Please design the lid over the battery bay of a camera drone, 200 a year. It keeps rain out, and a satellite receiver beneath it must see the sky.

Datum: the body's vertical axis, z = 0 at the rim's top, where the body's outside radius is 126 mm. A stiffening ring, 1.5 mm thick and 242.6 mm across, is bonded into the lid with its underside at z = 2.6; it presses a gasket that pushes back with about 35 N. The battery's corners reach 108 mm from the axis at z = 15, with straps to z = 16. The receiver, 50 mm across, hangs from the crown by a 2 mm foam pad, its top at z = 50.3.

Keeper (front) and hinge leaf (back) need flats that lean in 38° from the vertical through radius 127.1, z = 0.8. Up the slope from there, the keeper is 18 mm wide, ends at 17.5 and has two M2 screws 12 mm apart at 14; the leaf is 30 mm wide, ends at 15 and has the same pair at 11.

Metal would blind the receiver, and 200 a year is too few for a large injection mould. I vacuum-form the lid from polycarbonate, which is tough enough for rough handling in the field, and paint it. The wall is 1.4 mm; the bonded ring, not the sheet, keeps the rim round.

The dome leans inward all the way up, so it leaves its tool. A low raised crown reaches 54 mm above the rim, just enough for receiver and pad. The shoulder stays wide until it has cleared the battery's corners.

The two flats are moulded in, with flanks that slope away so that they release too. Each carries a pair of 2.4 mm holes, drilled in a jig. The edge is trimmed at z = 0.5: the lid never touches the body, and the latch's pull goes into the gasket.

The part in build123d (millimetres):

```python
"""Lid. Here z = 0 is the body's underside, 93 mm below the rim's top."""

import math
from functools import cache
from build123d import *

LID_WALL = 1.4
BOWL = [(90, 0), (106, 5.5), (123, 16.5), (140, 33), (146, 48), (140, 75), (126, 93)]  # radius, height
RIM_R, RIM_H = BOWL[-1]
DOME = [(125.5, 93.5), (115, 105), (104, 114), (91, 122), (74, 128), (61, 132), (51, 138), (37, 143), (18, 146), (0, 147)]
SEAM_SLOPE = 38
PAD_FLANK = 53
PAD_DEPTH = 9
LATCH_PAD, HINGE_PAD = (19, 43, -3), (32, 32, 0)  # flats that are moulded across the seam: width, length, middle
FITTING_PITCH = 12
KEEPER_Y = 14
HINGE_Y = 11
CLEAR = {2: 2.4, 2.2: 2.5, 2.5: 2.9, 3: 3.4, 4: 4.5}
DOWN = (Align.CENTER, Align.CENTER, Align.MAX)
CUT = Mode.SUBTRACT


def outline(points, plane=Plane.XZ):
    """A face through points; a list among them is one smooth curve."""
    edges, runs = [], [p if isinstance(p, list) else [p] for p in points]
    for run, after in zip(runs, runs[1:] + runs[:1]):
        spots = [plane.from_local_coords(p) for p in run]
        if len(run) > 1:
            edges.append(Edge.make_spline(spots))
        edges.append(Edge.make_line(spots[-1], plane.from_local_coords(after[0])))
    return Face(Wire(edges))


def inset(curve, wall):
    """The curve moved to its left by a wall's thickness."""
    edge = Edge.make_spline([(*p, 0) for p in curve])
    ways = [edge.tangent_at(edge.param_at_point((*p, 0))) for p in curve]
    return [(r - wall * t.Y, z + wall * t.X) for (r, z), t in zip(curve, ways)]


def drill(places, d, depth):
    """Holes that go in along each place's -z."""
    with Locations(*places):
        Cylinder(d / 2, depth, align=DOWN, mode=CUT)


def each(frames, *places):
    return [frame * place for frame in frames for place in places or [Pos()]]


def both(half):
    return -half, half


LATCH = Pos(0, -RIM_R - 1.1, RIM_H + 0.8) * Rot(90 - SEAM_SLOPE, 0, 0)
HINGE = Rot(0, 0, 180) * LATCH
LID_FITTINGS = [LATCH * Pos(0, KEEPER_Y), HINGE * Pos(0, HINGE_Y)]


def fitting_holes(z):
    return [Pos(x, 0, z) for x in both(FITTING_PITCH / 2)]


def seam_pads(wall):
    """The flats under latch and hinge, with flanks that leave the mould."""
    pads = []
    for frame, (width, length, middle) in ((LATCH, LATCH_PAD), (HINGE, HINGE_PAD)):
        with BuildPart() as pad:
            for depth in (0, PAD_DEPTH):
                grow = depth * math.tan(math.radians(PAD_FLANK)) - wall * math.tan(math.radians(45 - PAD_FLANK / 2))
                with BuildSketch(Plane(frame * Pos(0, middle, -wall - depth))):
                    RectangleRounded(width + 2 * grow, length + 2 * grow, 4 + grow)
            loft()
        pads.append(pad.part)
    return pads


@cache
def dome(wall):
    """The lid's outside, running on below its edge; with a wall, its inside."""
    curve = [(DOME[0][0] + 3.4, DOME[0][1] - 4), *DOME]
    curve = [*inset(curve, wall)[:-1], (0, DOME[-1][1] - wall)]
    with BuildPart() as part:
        revolve(outline([(0, curve[0][1]), curve[:-1] + [(0, curve[-1][1])]]).rotate(Axis.Z, 30), Axis.Z)
        add(seam_pads(wall))
        split(bisect_by=Plane.XY.offset(DOME[0][1] - 3.5))
    return part.part


@cache
def make_lid():
    with BuildPart() as part:
        add(dome(0))
        add(dome(LID_WALL), mode=CUT)
        split(bisect_by=Plane.XY.offset(DOME[0][1]))
        drill(each(LID_FITTINGS, *fitting_holes(0)), CLEAR[2], LID_WALL + 0.5)
    return part.part


result = make_lid()
```
